Under a robot's tray, a sprung link ends in an eye, and this part fastens that eye to the tray's frame. All sizes count from the eye's pin, which is 6 mm thick, runs across the robot and has 30.2 mm between its head and its clip. The eye is 10 mm thick along the pin, rounded to 8 mm about it, and swings about 3 degrees. From 12 mm below the pin downward, the link is 22 mm thick. The frame's flat underside is 15 mm above the pin; two M5 studs stand 13 mm out of it, 22 mm ahead of the pin and 22 mm behind, and take lock nuts 6.2 mm high. The link pushes up with as much as 550 N and pulls down with 350 N. Hands reach under the tray. Plan for 240 a year.

The eye wants a pin held on both sides, and the studs want a flat foot, so the part is an upturned fork. It is milled from 6061 bar in two set-ups, and cross-reamed for the pin.

It is 30 mm wide, which leaves the pin 0.2 mm of end play. The 10.4 mm slot gives the eye 0.2 mm on each side and 2 mm above its round end. The ears are 9.8 mm thick.

The foot is 58 mm long and 5 mm thick, so 8 mm of stud is left for the nut. The ears take up only the middle 20 mm of it, which keeps the nuts free for a spanner. Pull bends the foot between ear and stud: 175 N x 12 mm over 125 mm³ is 17 MPa.

Tumbling blunts the edges for hands, and the lug is black anodised.

The part in build123d (millimetres):

```python
"""Link lug. Its origin is its pin, which runs along x."""

import math
from build123d import *

LEAD_IN = 0.5  # chamfer on the pin's bore and the slot's mouth
CLEAR = {3: 3.4, 4: 4.5, 5: 5.5, 6: 6.6, 8: 9}  # ISO 273 clearance holes
HEIGHT = 1000
TRAY_H = 32
CARRIER_T = 3
CARRIER_Z = HEIGHT - TRAY_H - CARRIER_T
CHEEK_T = 4
LINK_TOP_Z = 946
STUD_PITCH = 44
KNUCKLE_FLAT = 30
EYE_T = 10
LUG, LUG_R, LUG_FOOT, LUG_EAR, LUG_SLOT = (KNUCKLE_FLAT, 58, 23), 6, 5, 20, EYE_T + 0.4
LUG_TOP = CARRIER_Z - CHEEK_T - LINK_TOP_Z
PIN_D = 6
DOWN = (Align.CENTER, Align.CENTER, Align.MAX)
FAR = 1200  # longer than anything that is cut


def outline(corners):
    """A face through corners (x, y) or (x, y, radius), rounded where a radius is given."""
    face = Face(Wire.make_polygon([c[:2] for c in corners]))
    for x, y, radius in (c for c in corners if len(c) > 2 and c[2]):
        face = face.fillet_2d(radius, [face.vertices().sort_by_distance((x, y, 0))[0]])
    return face if face.normal_at().Z > 0 else -face


def symmetric(half):
    return outline([*half, *((-c[0], *c[1:]) for c in reversed(half))])


def through_y(face, y0=-FAR, y1=0):
    """A face drawn in x and z, as a prism from y0 to y1."""
    return Solid.extrude(Plane.XZ.offset(-y0) * face, (0, y1 - y0, 0))


def facing(x, y, z, normal):
    """A place whose z points along the normal."""
    return Plane((x, y, z), (0, 1, 0) if abs(normal[0]) > 0.9 else (1, 0, 0), normal).location


def rims(builder, d, along=Axis.X):
    """The two outer edges of a bore."""
    edges = builder.edges().filter_by(GeomType.CIRCLE).filter_by(lambda e: abs(e.radius - d / 2) < 0.01).sort_by(along)
    return [edges[0], edges[-1]]


def fork_gap(width, floor, mouth, lead_in):
    """A slot along y between two heights, chamfered at its mouth."""
    return through_y(symmetric([(width / 2, floor), (width / 2, mouth - math.copysign(lead_in, mouth - floor)), (width / 2 + lead_in, mouth)]), -FAR, FAR)


with BuildPart() as lug:
    with BuildSketch(Plane.XY.offset(LUG_TOP)):
        RectangleRounded(*LUG[:2], LUG_R)
        with GridLocations(0, STUD_PITCH, 1, 2):
            Circle(CLEAR[5] / 2, mode=Mode.SUBTRACT)
    extrude(amount=-LUG_FOOT)
    with Locations((0, 0, LUG_TOP - LUG_FOOT)):
        Box(LUG[0], LUG_EAR, LUG[2] - LUG_FOOT, align=DOWN)
    add(fork_gap(LUG_SLOT, LUG_TOP - LUG_FOOT, LUG_TOP - LUG[2], LEAD_IN), mode=Mode.SUBTRACT)
    with Locations(facing(0, 0, 0, (1, 0, 0))):
        Hole(PIN_D / 2)
    chamfer(rims(lug, PIN_D), LEAD_IN)

result = lug.part
```
